A sliding carriage needs a carrier for its circuit board that also trips the home switch. Coordinates: x from the left face of the carriage's pillar, y rearward, z from the carriage's top.

- Carriage top: flat from x = -44 to 0, rear edge y = 32.75. M3 threads at (-40.5, 28) and (-16, 28). Screw heads 5.5 across stand at (-25, 25) and (-5, 25).
- Pillar: x = 0 to 24, same rear edge.
- Board: 46 x 26, centred on (-1, 48), underside at z = 8. Holes at (18, 54.5), (-20, 41) and (-20, 48).
- Switch at the left end of travel: slot 5 wide about y = 19.5, floor at x = -44, mouth at x = -36, light at z = 7.
- A flat cable between y = 51 and 58 curls to the left there, radius 16 about x = -25, z = -6.
- Rear wall: y = 62.
- 300 a year; loads are only the board and its cable.

One piece of 1.2 mm DC01 does both jobs: a flat shelf for the board and a tab folded up as the switch's flag. It is laser-cut, folded once, tumbled and zinced.

The flag is 13 mm wide and 11 mm high, so it covers the light by 4 mm. Its 1.2 mm thickness is centred in the 5 mm slot, and it ends 2 mm short of the slot's floor.

Two feet hold the shelf, one beside the flag and one between the carriage's screw heads, which they clear by 1.25 mm or more. Behind the pillar the shelf starts at y = 35 and ends at y = 61, 1 mm before the wall.

Three 4.2 mm holes take clinched standoffs. These need 6 mm to the sheet's edge, which sets the right edge at x = 24 and the left at x = -26. Behind y = 46 nothing reaches further left, so the cable can curl there.

The part in CadQuery (millimetres):

```python
"""Cable bracket."""

import math

import cadquery as cq

SHEET, BEND_R = 1.2, 1.2  # steel and stainless sheet
CLEAR = {2: 2.4, 3: 3.4, 4: 4.5}
STANDOFF_D = 4.2
STANDOFF_EDGE = 6
FLAT_CABLE_Y = 54.5
GRIP_SCREW_YS = (-13.5, -6.5)
LINK_GRIP_X = -19
X_SENSOR_AT = (19.5, 167)
TOE_LEFT = -44
BRACKET_SCREWS = [(-40.5, 28), (-16, 28)]
FLAG_XS, FLAG_H, BRACKET_R = (-42, -29), 11, 1.5
BRACKET_STEP_X, BRACKET_STEP_Y, BRACKET_FRONT = -26, 46, 35
BRACKET_FOOT_XS, BRACKET_FOOT_Y, BRACKET_NOTCH_Y = (-21, -9.5), 23.5, 29  # a second foot, between the carriage's screw heads
LINK_AT = (-1, 48)
LINK_D = 26
LINK_ROW = FLAT_CABLE_Y - LINK_AT[1]  # the flat cable's row, from the board's middle
LINK_HOLES = [(19, LINK_ROW)] + [(LINK_GRIP_X, LINK_ROW + y) for y in GRIP_SCREW_YS]

LINK_STANDOFFS = [(LINK_AT[0] + u, LINK_AT[1] + v) for u, v in LINK_HOLES]
FLAG_Y = X_SENSOR_AT[0] - SHEET / 2

outer = BEND_R + SHEET
start, left, right, rear = FLAG_Y + outer, BRACKET_STEP_X, LINK_STANDOFFS[0][0] + STANDOFF_EDGE, LINK_AT[1] + LINK_D / 2
foot = [
    (BRACKET_FOOT_XS[0], BRACKET_NOTCH_Y),
    (BRACKET_FOOT_XS[0], BRACKET_FOOT_Y),
    (BRACKET_FOOT_XS[1], BRACKET_FOOT_Y),
    (BRACKET_FOOT_XS[1], BRACKET_FRONT),
]
points = [
    (FLAG_XS[0], start),
    (FLAG_XS[1], start),
    (FLAG_XS[1], BRACKET_NOTCH_Y),
    *foot,
    (right, BRACKET_FRONT),
    (right, rear),
    (left, rear),
    (left, BRACKET_STEP_Y),
    (TOE_LEFT, BRACKET_STEP_Y),
    (TOE_LEFT, start + BRACKET_R * 2),
]

plate = (
    cq.Workplane("XY")
    .polyline(points)
    .close()
    .extrude(SHEET)
    .edges("|Z")
    .edges("not <Y")  # all corners but the two at the bend
    .fillet(BRACKET_R)
    .faces(">Z")
    .workplane(origin=(0, 0, 0))
    .pushPoints(BRACKET_SCREWS)
    .hole(CLEAR[3])
    .pushPoints(LINK_STANDOFFS)
    .hole(STANDOFF_D)
)

# flag of the X home switch
diagonal = math.sqrt(0.5)
flag = (
    cq.Workplane("YZ")
    .workplane(offset=FLAG_XS[0])
    .moveTo(start, 0)
    .threePointArc((start - outer * diagonal, outer - outer * diagonal), (FLAG_Y, outer))
    .lineTo(FLAG_Y, FLAG_H)
    .lineTo(FLAG_Y + SHEET, FLAG_H)
    .lineTo(FLAG_Y + SHEET, outer)
    .threePointArc((start - BEND_R * diagonal, outer - BEND_R * diagonal), (start, SHEET))
    .close()
    .extrude(FLAG_XS[1] - FLAG_XS[0])
)

result = plate.union(flag)
```
